- Outer shell of a turbomolecular pump: it holds the vacuum, bolts to the customer's chamber, and centres and clamps the stator stack. 400 a year.
- Heights count up from the base's top face.
- Inlet face at 176 mm, DN 250 ISO-F: 335 mm outside, 16 mm thick, recess 261 × 4.5 mm, twelve 11 mm holes on 310 mm.
- Stator stack: 267.8 mm across, from 18.6 to 138.9 mm.
- Base: 267.9 mm spigot up to 18.1 mm, its O-ring 269.8 mm across before squeezing. Eight M8 screws rise 14 mm, 144 mm from the axis, at 32, 77, 122, 167, 212, 257, 302 and 352°.
- Rotor: 244 mm blade tips up to 148 mm, needing 1 mm clearance cold.
- Splinter guard: 256.6 × 1.5 mm rim at 168.5 mm, three snap lugs reaching 129.3 mm from the axis, 250 mm cloth beneath.
- Bake at 100 °C. A burst rotor's 133 kJ must stay inside.

The housing must centre the stack, press it down and surround a bursting rotor. I turn it from 6061-T6, with the 268 mm bore and the shoulder at 138.9 mm cut in one chucking, so that the stack sits true to the axis.

- **Clamping:** the lower edge stops 0.6 mm above the base. The screws therefore load the stack instead of closing metal on metal beside it.
- **Walls:** at least 9 mm surrounds the stack, and 20 mm the blade tips above it. Burst containment is to be tested.
- **Outline:** the foot is 308 mm across, which leaves 6 mm of metal outside the M8 threads. Above, it tapers to a 286 mm neck, 12 mm from the flange hole centres, for bolt heads and washers.
- **Seal:** the bore opens to 270.4 mm at the bottom, wider than the loose O-ring, so the edge cannot shear it.
- **Guard:** the 252 mm throat passes the cloth. Two lugs hook under a lip of 128.8 mm radius into a 1.7 mm high groove, and the third snaps in.

The model, in CadQuery:

```python
"""Housing."""

import math
import cadquery as cq


def polar(r, *angles):
    return [(r * math.cos(math.radians(a)), r * math.sin(math.radians(a))) for a in angles]


def top(z):
    return cq.Workplane("XY", origin=(0, 0, z))


def under(z):
    """A face that looks down; its y runs against the piece's."""
    return cq.Workplane(cq.Plane((0, 0, z), (1, 0, 0), (0, 0, -1)))


BODY_R, EDGE = 154, 0.5
BREAK = 0.3  # the chamfer on the other cut edges that a hand meets
FLOOR_T, SUPPLY_H, COOLER_H, BASE_H, HOUSING_H = 5, 53, 66, 100, 176
Z_COOLER = FLOOR_T + SUPPLY_H
Z_BASE = Z_COOLER + COOLER_H
Z_HOUSING = Z_BASE + BASE_H
Z_INLET = Z_HOUSING + HOUSING_H
Z_ROTOR = Z_INLET - 18
TIP_R = 122
HUB_PROUD = 2
GAP = 1.1  # between the rows
UPPER_ROTOR_H, UPPER_STATOR_H = 26, 12
BORE_R = TIP_R + 1
STACK_R = 134
Z_UPPER_STATOR = Z_ROTOR - HUB_PROUD - (UPPER_ROTOR_H + UPPER_STATOR_H + 2 * GAP) + GAP
TOP_SPACER_H = 22  # from the underside of the rim that it clamps to its own land
FLANGE_R, FLANGE_T, CENTRING_R, CENTRING_H = 167.5, 16, 130.5, 4.5  # DN 250 ISO-F, ISO 1609
SEAL_LAND_R, SEAL_LAND_H, NECK_R, BELT_H, CONE_TOP, CLAMP_GAP = 145, 0.5, 143, 20, 128, 0.6
THROAT_R, FUNNEL_TOP, FUNNEL_H = 126, 158, 6
GUARD_SEAT, GUARD_SEAT_R = HOUSING_H - 7.5, 128.8
GUARD_GROOVE_R, GUARD_GROOVE_TOP = GUARD_SEAT_R + 0.6, GUARD_SEAT + 1.7  # under a lip with a lead-in
SHOULDER = Z_UPPER_STATOR + TOP_SPACER_H - Z_HOUSING
HOUSING_OUT = [
    (BODY_R - EDGE, CLAMP_GAP),
    (BODY_R, CLAMP_GAP + EDGE),
    (BODY_R, BELT_H),
    (NECK_R, CONE_TOP),
    (NECK_R, HOUSING_H - FLANGE_T),
    (FLANGE_R - EDGE, HOUSING_H - FLANGE_T),
    (FLANGE_R, HOUSING_H - FLANGE_T + EDGE),
    (FLANGE_R, HOUSING_H - SEAL_LAND_H - EDGE),
    (FLANGE_R - EDGE, HOUSING_H - SEAL_LAND_H),
    (SEAL_LAND_R + SEAL_LAND_H, HOUSING_H - SEAL_LAND_H),
    (SEAL_LAND_R, HOUSING_H),
]
HOUSING_IN = [
    (STACK_R + 1.2, CLAMP_GAP),
    (STACK_R, 3),
    (STACK_R, SHOULDER),
    (BORE_R, SHOULDER),
    (BORE_R, FUNNEL_TOP - FUNNEL_H),
    (THROAT_R, FUNNEL_TOP),
    (THROAT_R, GUARD_SEAT),
    (GUARD_GROOVE_R, GUARD_SEAT),
    (GUARD_GROOVE_R, GUARD_GROOVE_TOP),
    (GUARD_SEAT_R, GUARD_GROOVE_TOP),
    (GUARD_SEAT_R, GUARD_GROOVE_TOP + 0.3),
    (GUARD_GROOVE_R, HOUSING_H - CENTRING_H),
    (CENTRING_R, HOUSING_H - CENTRING_H),
    (CENTRING_R, HOUSING_H - BREAK),
    (CENTRING_R + BREAK, HOUSING_H),
]
FLANGE_HOLE_R, FLANGE_HOLE_D = 155, 11
BOLT_R = 144
HOUSING_TAPS = polar(BOLT_R, 58, 103, 148, 193, 238, 283, 328, 8)  # the last stands 5° off the even pitch, to clear the foreline port on the base's side
TAP_D, TAP_DEPTH, TAP_PITCH = 8, 18, 1.25
TAP_CORE = TAP_D - TAP_PITCH  # The stock drill for a tap.

housing = (
    cq.Workplane("XZ")
    .polyline(HOUSING_OUT + HOUSING_IN[::-1])
    .close()
    .revolve(360, (0, 0, 0), (0, 1, 0))
)

# flange holes, chamfered at both mouths
for face in (top(HOUSING_H - SEAL_LAND_H), under(HOUSING_H - FLANGE_T)):
    housing = (
        housing.copyWorkplane(face)
        .polarArray(FLANGE_HOLE_R, 15, 360, 12)
        .cskHole(FLANGE_HOLE_D, FLANGE_HOLE_D + 2 * BREAK, 90, depth=FLANGE_T)
    )

# tapped holes in the underside
housing = (
    housing.copyWorkplane(under(CLAMP_GAP))
    .pushPoints(HOUSING_TAPS)
    .cboreHole(TAP_CORE, TAP_D, TAP_DEPTH, depth=TAP_DEPTH + 3 * TAP_PITCH)
)

result = housing
```
